Mains parts sit in a bay at the rear of our dosing machine. This wall shuts the bay's right side off from hoses and powder. x is from the cabinet's centre, y to the rear, z from the counter.

- Front: partition's rear face, y 92.2; its edge is at x 129 below z 290 and x 184.5 above
- Rear panel: y 190; lips of deck and top lie behind y 188.5, up to z 226 and from z 435
- Deck: top at z 209.5, slot 1.5 × 10.3 at (128.4,140)
- Top's underside: z 451.8
- Pump motor outside: from x 133, up to z 284
- Mains inlet inside: out to x 178, z 308 to 336
- Drive plate against x 184.5: M4 press nut, hole 5.4, at y 103, z 320
- Cable entry 36 × 20 at y 140, z 400; wire saddle, hole 4.8, at y 103, z 400
- Lead grommet, hole 14, at y 105, z 276, low wall

500 a year.

The wall has to pass inside the pump motor and yet leave room for the inlet above it. A straight wall at x 129 would leave the inlet outside the bay; one at 184.5 would hit the motor. So the wall is stepped: upright at x 129 from the deck, level at z 290, then upright at x 184.5 to the top.

Two opposite bends in one 1.2 mm 304 sheet make that shape. No seam crosses the step, where a leak from a pump could splash. The step clears the motor by 6 mm.

The laser cuts the openings for the cable entry, the grommet, the saddle and the nut. Notches at the rear edge go round the lips of deck and top. A 10 mm tab drops into the deck's slot and sets the wall's place for welding.

The part in CadQuery (millimetres):

```python
"""Right bay wall. With the rear partition it shuts the mains, the board and their cooling air off from hoses, powder and the hands of the cook."""

import cadquery as cq

DEPTH = 380
HEIGHT = 453
SKIN = 1.2
PLATE = 1.5
BEND_R = 1.5
SKIN_BEND = SKIN + BEND_R
FACE_Y = DEPTH / 2
DECK_Z = 208
DECK_TOP, CEILING = DECK_Z + PLATE, HEIGHT - SKIN
REAR_LIP = 18
CLINCH_HOLE = 5.4
TAB = 10
BAY_TAB_Y = 140
DRIVE_X = 184.5
EAR_SCREW = (103, 320)
PUMP_YS = (105, 35, -35, -105)
PUMP_Z = 263
DIP_HOLE = 14
WELL_Y = 91
BACK_Y = WELL_Y + SKIN
BAY_X = 129
BAY_STEP = 290
ENTRY_AT = (140, 400)
ENTRY_CUT = (36, 20)
REAR_PUMP_LEAD = (PUMP_YS[0], PUMP_Z + 13)
SADDLE_HOLE = 4.8

inner, outer, lip_y = BAY_X + BEND_R, DRIVE_X - SKIN_BEND, FACE_Y - PLATE

# The bent sheet, seen from the front
wall = (
    cq.Workplane("XZ", origin=(0, FACE_Y, 0))
    .moveTo(BAY_X - SKIN, DECK_TOP)
    .lineTo(BAY_X - SKIN, BAY_STEP - BEND_R)
    .tangentArcPoint((inner, BAY_STEP + SKIN), relative=False)
    .lineTo(outer, BAY_STEP + SKIN)
    .tangentArcPoint((DRIVE_X - SKIN, BAY_STEP + SKIN_BEND), relative=False)
    .lineTo(DRIVE_X - SKIN, CEILING)
    .lineTo(DRIVE_X, CEILING)
    .lineTo(DRIVE_X, BAY_STEP + SKIN_BEND)
    .tangentArcPoint((outer, BAY_STEP), relative=False)
    .lineTo(inner, BAY_STEP)
    .tangentArcPoint((BAY_X, BAY_STEP - BEND_R), relative=False)
    .lineTo(BAY_X, DECK_TOP)
    .close()
    .extrude(FACE_Y - BACK_Y)
)

# Tab into the deck
wall = wall.union(
    cq.Workplane("XY", origin=(BAY_X - SKIN / 2, BAY_TAB_Y, DECK_Z))
    .box(SKIN, TAB, PLATE, centered=(True, True, False))
)

# Notches for the rear lips of deck and top
for edge, way, lip in ((DECK_TOP, 1, DECK_Z + REAR_LIP), (CEILING, -1, HEIGHT - REAR_LIP)):
    notch = [(lip_y - BEND_R, edge), (FACE_Y, edge), (FACE_Y, lip), (lip_y, lip), (lip_y, edge + way * BEND_R)]
    wall = wall.cut(cq.Workplane("YZ").polyline(notch).close().extrude(DRIVE_X))

# Cable entry
wall = wall.cut(
    cq.Workplane("YZ")
    .center(*ENTRY_AT)
    .rect(*ENTRY_CUT)
    .extrude(DRIVE_X)
    .edges("|X")
    .fillet(3)
)

for d, at in ((CLINCH_HOLE, EAR_SCREW), (SADDLE_HOLE, (EAR_SCREW[0], ENTRY_AT[1])), (DIP_HOLE, REAR_PUMP_LEAD)):
    wall = wall.cut(cq.Workplane("YZ").center(*at).circle(d / 2).extrude(DRIVE_X))

result = wall
```
